The body is the frame and twin cylinder of a pneumatic rotary table. Datum: table axis on the mounting face; x across, y along, z up, in mm.

- Pistons: two 18 H8 bores along y at x ±15, z 16. Free seal lips, 18.6 across, must slide past the pinion's room on assembly.
- Pinion: 17.6 over its teeth, 28 flange from z 33.
- Bearings: 37 × 7 from z 34.5; 21 × 5 from z 2.5.
- Retainer over the upper bearing: 41 bore, underside z 37.2, four M4 at radius 25.5.
- End covers at y −46.5 and 48.5, four M4 each, metal to metal over a 1.5 gasket squeezed by 0.3.
- Two air ways to the far end at x ±23, z 28.
- Mounting at y ±38: M8 from above or M10 from below; 17 H9 centring. A 4 H9 slot for a locating pin in each face, 135° from +x: at radius 37 in the top, 25 in the base.
- Four M6 in the top, at x ±17, y ±38.
- 4 mm round switches along both sides.
- Unlubricated air, 1 MPa. 40,000 a year.

Bores, air ways and switch grooves all run lengthwise, so I extrude them in 6063-T6. That saves drilling two 3.2 mm holes through 95 mm on each of 40,000 bodies. The rest is milled and bored, and the cylinders are honed and hard anodised to resist wear in dry air.

Between the bores, an M10 thread at x 0 leaves 1 mm of wall, so its place is held closely.

The pinion's room cuts into both bores. There I widen each to 18.8 mm over 19 mm, with 14° ramps, so an 18.6 mm lip passes the edges untouched and closes again gently.

A boss rises to z 40. It seats 5.5 mm of the upper bearing's 7 mm width, past its balls, and its outside centres the retainer. The profile must include that height, and the top round the boss is milled down to z 37.

Recesses 1.2 mm deep in both ends give the gaskets their 0.3 mm of squeeze.

The part in CadQuery (millimetres):

```python
"""Body."""

from math import atan2, cos, degrees, hypot, radians, sin, tan
import cadquery as cq

WIDTH, HEIGHT, LENGTH = 65, 37, 117
PORT_COVER_T, FAR_COVER_T = 12, 10
BODY_FRONT, BODY_REAR = PORT_COVER_T - LENGTH / 2, LENGTH / 2 - FAR_COVER_T
EDGE = 0.8
BREAK = 0.3
DRILL_POINT = 140
BORE_D, BORE_X, BORE_Z = 18, 15, 16  # H8 cylinders, honed to Ra 0.4, within 0.05 of their place from the table's axis
RELIEF, RELIEF_L = 0.4, 19  # where the gear room breaks in, each cylinder is wider than a free seal lip
RAMP_ANGLE, MOUTH_ANGLE = 14, 30  # the cones that close a lip again, at the relief and at the mouths
PASSAGE_D = 3.2  # lengthwise air passages, in line with the air ports in the front cover
GROOVE_D, GROOVE_SLOT, GROOVE_X, GROOVE_ZS = 4.2, 3.2, 30, (23, 11)  # C-slots for 4 mm round cylinder switches
MOUNT_PITCH, MOUNT_D, MOUNT_CBORE_D, MOUNT_CBORE_DEPTH = 76, 8.6, 14, 8.5  # for ISO 4762 M8
MOUNT_THREAD, MOUNT_THREAD_DEPTH = 10, 15  # M10 from below
TOP_THREAD_SPAN = 34
SLOT_W, SLOT_L, SLOT_DEPTH = 4, 6, 4.5  # H9, for an ISO 2338 pin
BODY_SLOT_R, BODY_SLOT_ANGLE = 37, 135
BASE_SLOT_R = 25
CENTRING_D, CENTRING_DEPTH = 17, 2.5  # H9
GEAR_ROOM_D, FLANGE_ROOM_D, FLANGE_ROOM_Z = 22, 33.5, 32
BOSS_D, BOSS_PLAY, BOSS_TOP = 41, 0.05, 40  # carries the upper bearing's seat past its balls, and centres the retainer
M4 = 4
M4_TAP_DRILL = 3.3
TOP_THREAD = (6, 8, 5, 9.6)
COVER_THREAD = (M4, 11.5, M4_TAP_DRILL, 13.6)
RETAINER_THREAD = (M4, 8.2, M4_TAP_DRILL, 9.6)
UPPER_BEARING, UPPER_BEARING_Z = (25, 37, 7, 28.8), 34.5  # 6805
LOWER_BEARING, LOWER_BEARING_Z = (12, 21, 5, 14.9), CENTRING_DEPTH  # 6801
LOWER_SEAT_D = LOWER_BEARING[1] - 0.02  # N7
LOWER_BEARING_TOP = LOWER_BEARING_Z + LOWER_BEARING[2]
PORT_X, PORT_Z = 23, 28
UPPER_SCREW, LOWER_SCREW = (11, 31), (25.5, 4.5)
FAR_UPPER_SCREW, FAR_SPOT_D = (10.5, 29.5), 6  # lower than at the front, to pass under air channels in the far cover; its thread starts level with the gasket's recess
TRANSFER_X, TRANSFER_D = 22.5, 5.5  # the gasket's hole at the end of each passage
CHANNEL_W = 3
RECESS_DEPTH = 1.2
RECESS_PLAY = 0.4
GASKET_HOLE_D = 19.2
GASKET_LAND = 2.5
RETAINER_SCREW_R = 25.5
SIDES = (-1, 1)


def both_sides(x, z):
    return [(side * x, z) for side in SIDES]


def polar(r, angle):
    return r * cos(radians(angle)), r * sin(radians(angle))


def bolt_circle(d, count, start):
    return [polar(d / 2, start + 360 * k / count) for k in range(count)]


BORES = both_sides(BORE_X, BORE_Z)
PORTS = both_sides(PORT_X, PORT_Z)
GROOVES = [at for z in GROOVE_ZS for at in both_sides(GROOVE_X, z)]
COVER_SCREWS = both_sides(*UPPER_SCREW) + both_sides(*LOWER_SCREW)
MOUNTS = [(0, side * MOUNT_PITCH / 2) for side in SIDES]
TOP_THREADS = [at for _, y in MOUNTS for at in both_sides(TOP_THREAD_SPAN / 2, y)]
RETAINER_SCREWS = bolt_circle(2 * RETAINER_SCREW_R, 4, 45)
TOP = cq.Plane((0, 0, HEIGHT), (1, 0, 0), (0, 0, 1))
BOTTOM = cq.Plane((0, 0, 0), (1, 0, 0), (0, 0, -1))


def front(y):
    """A plane across the body that looks out of its front."""
    return cq.Plane((0, y, 0), (1, 0, 0), (0, -1, 0))


def rear(y):
    """A plane across the body that looks out of its rear, with x reversed."""
    return cq.Plane((0, y, 0), (-1, 0, 0), (0, 1, 0))


def turned(points):
    """A turned shape, from (radius, z) corners."""
    return cq.Workplane("XZ").polyline(points).close().revolve(360, (0, 0, 0), (0, 1, 0))


def point_length(d):
    return d / 2 / tan(radians(DRILL_POINT / 2))


def hole_shape(steps, mouth=0, pointed=True):
    """What drills and taps take out below z = 0: (diameter, depth) steps, with a chamfer at the mouth."""
    corners, z = [(0, 0)], 0
    if mouth:
        corners, z = [(0, 0), (steps[0][0] / 2 + mouth, 0)], -mouth
    for d, depth in steps:
        corners += [(d / 2, z), (d / 2, -depth)]
        z = -depth
    return turned([*corners, (0, z - pointed * point_length(steps[-1][0]))])


def tapped(sizes, pointed=True):
    return hole_shape([sizes[:2], sizes[2:]], BREAK, pointed)


def drill(part, shape, plane, places):
    tool = shape.val()
    holes = cq.Workplane(plane).pushPoints(places).eachpoint(lambda loc: tool.moved(loc), True)
    return part.cut(holes)


def switch_grooves():
    length = BODY_REAR - BODY_FRONT
    return (
        cq.Workplane(front(BODY_REAR))
        .pushPoints(GROOVES)
        .circle(GROOVE_D / 2)
        .extrude(length)
        .pushPoints([at for z in GROOVE_ZS for at in both_sides(WIDTH / 2, z)])
        .rect(WIDTH - 2 * GROOVE_X, GROOVE_SLOT)
        .extrude(length)
    )


def gasket_recess(y, depth):
    """Two rings, a bridge between them that seals air channels in the far cover, and an ear round each passage."""
    land = GASKET_LAND + RECESS_PLAY
    recess = (
        cq.Workplane(front(y))
        .pushPoints(BORES)
        .circle(GASKET_HOLE_D / 2 + land)
        .extrude(depth)
        .pushPoints([(0, sum(GROOVE_ZS) / 2)])
        .rect(2 * BORE_X, GROOVE_ZS[0] - GROOVE_ZS[1] + CHANNEL_W + 2 * land)
        .extrude(depth)
    )
    ear_w = TRANSFER_D + 2 * land
    for (x, z), (bore_x, bore_z) in zip(both_sides(TRANSFER_X, PORT_Z), BORES):
        dx, dz = x - bore_x, z - bore_z
        recess = (
            recess.pushPoints([((x + bore_x) / 2, (z + bore_z) / 2)])
            .slot2D(hypot(dx, dz) + ear_w, ear_w, degrees(atan2(dz, dx)))
            .extrude(depth)
        )
    return recess


def pin_slot(r, angle, z, depth):
    return (
        cq.Workplane("XY", origin=(*polar(r, angle), z))
        .slot2D(SLOT_L, SLOT_W, angle)
        .extrude(depth)
    )


def cylinder():
    """A cylinder, from the floor of one gasket recess to the other: mouth, running length, ramp and relief."""
    bore, wide = BORE_D / 2, BORE_D / 2 + RELIEF
    ramp, mouth = (RELIEF / tan(radians(angle)) for angle in (RAMP_ANGLE, MOUTH_ANGLE))
    front_half, rear_half = (
        [(0, y), (wide, y), (bore, y - way * mouth), (bore, way * (RELIEF_L / 2 + ramp)), (wide, way * RELIEF_L / 2)]
        for way, y in zip(SIDES, (BODY_FRONT + RECESS_DEPTH, BODY_REAR - RECESS_DEPTH))
    )
    return (
        cq.Workplane("XY")
        .polyline(front_half + rear_half[::-1])
        .close()
        .revolve(360, (0, 0, 0), (0, 1, 0))
    )


body = (
    cq.Workplane(front(BODY_REAR))
    .center(0, HEIGHT / 2)
    .rect(WIDTH, HEIGHT)
    .extrude(BODY_REAR - BODY_FRONT)
    .edges("|Y")
    .chamfer(EDGE)
    .cut(switch_grooves())
    .cut(cq.Workplane(front(BODY_REAR)).pushPoints(PORTS).circle(PASSAGE_D / 2).extrude(BODY_REAR - BODY_FRONT))
)
boss = (
    cq.Workplane(TOP)
    .circle((BOSS_D - BOSS_PLAY) / 2)
    .extrude(BOSS_TOP - HEIGHT)
    .faces(">Z")
    .edges()
    .chamfer(BREAK)
)
body = body.union(boss)

# Gasket recesses and cylinders
for way, y in zip(SIDES, (BODY_FRONT, BODY_REAR)):
    body = body.cut(gasket_recess(y, way * RECESS_DEPTH))
for x, z in BORES:
    body = body.cut(cylinder().translate((x, 0, z)))

# Centring bore, lower bearing seat, gear room and upper bearing seat
lower, upper, room = LOWER_SEAT_D / 2, UPPER_BEARING[1] / 2, GEAR_ROOM_D / 2
body = body.cut(turned([
    (0, 0), (CENTRING_D / 2 + BREAK, 0), (CENTRING_D / 2, BREAK), (CENTRING_D / 2, LOWER_BEARING_Z),
    (lower, LOWER_BEARING_Z), (lower, LOWER_BEARING_TOP - BREAK), (lower + BREAK, LOWER_BEARING_TOP),
    (room, LOWER_BEARING_TOP), (room, FLANGE_ROOM_Z),
    (FLANGE_ROOM_D / 2, FLANGE_ROOM_Z), (FLANGE_ROOM_D / 2, UPPER_BEARING_Z), (upper, UPPER_BEARING_Z),
    (upper, BOSS_TOP - BREAK), (upper + BREAK, BOSS_TOP), (0, BOSS_TOP)]))

# Mounting: bolted through from above, or from below
body = drill(body, hole_shape([(MOUNT_CBORE_D, MOUNT_CBORE_DEPTH), (MOUNT_D, HEIGHT)], BREAK), TOP, MOUNTS)
body = drill(body, hole_shape([(MOUNT_THREAD, MOUNT_THREAD_DEPTH)], BREAK, False), BOTTOM, MOUNTS)
body = drill(body, tapped(TOP_THREAD), TOP, TOP_THREADS)
body = body.cut(pin_slot(BODY_SLOT_R, BODY_SLOT_ANGLE, HEIGHT, -SLOT_DEPTH))
body = body.cut(pin_slot(BASE_SLOT_R, BODY_SLOT_ANGLE, 0, SLOT_DEPTH))

# Threads for the retainer and the covers
body = drill(body, tapped(RETAINER_THREAD), TOP, RETAINER_SCREWS)
body = drill(body, tapped(COVER_THREAD), front(BODY_FRONT), COVER_SCREWS)
body = drill(body, hole_shape([(FAR_SPOT_D, RECESS_DEPTH)], pointed=False), rear(BODY_REAR), both_sides(*FAR_UPPER_SCREW))
for screw, y in ((LOWER_SCREW, BODY_REAR), (FAR_UPPER_SCREW, BODY_REAR - RECESS_DEPTH)):
    body = drill(body, tapped(COVER_THREAD), rear(y), both_sides(*screw))

result = body
```
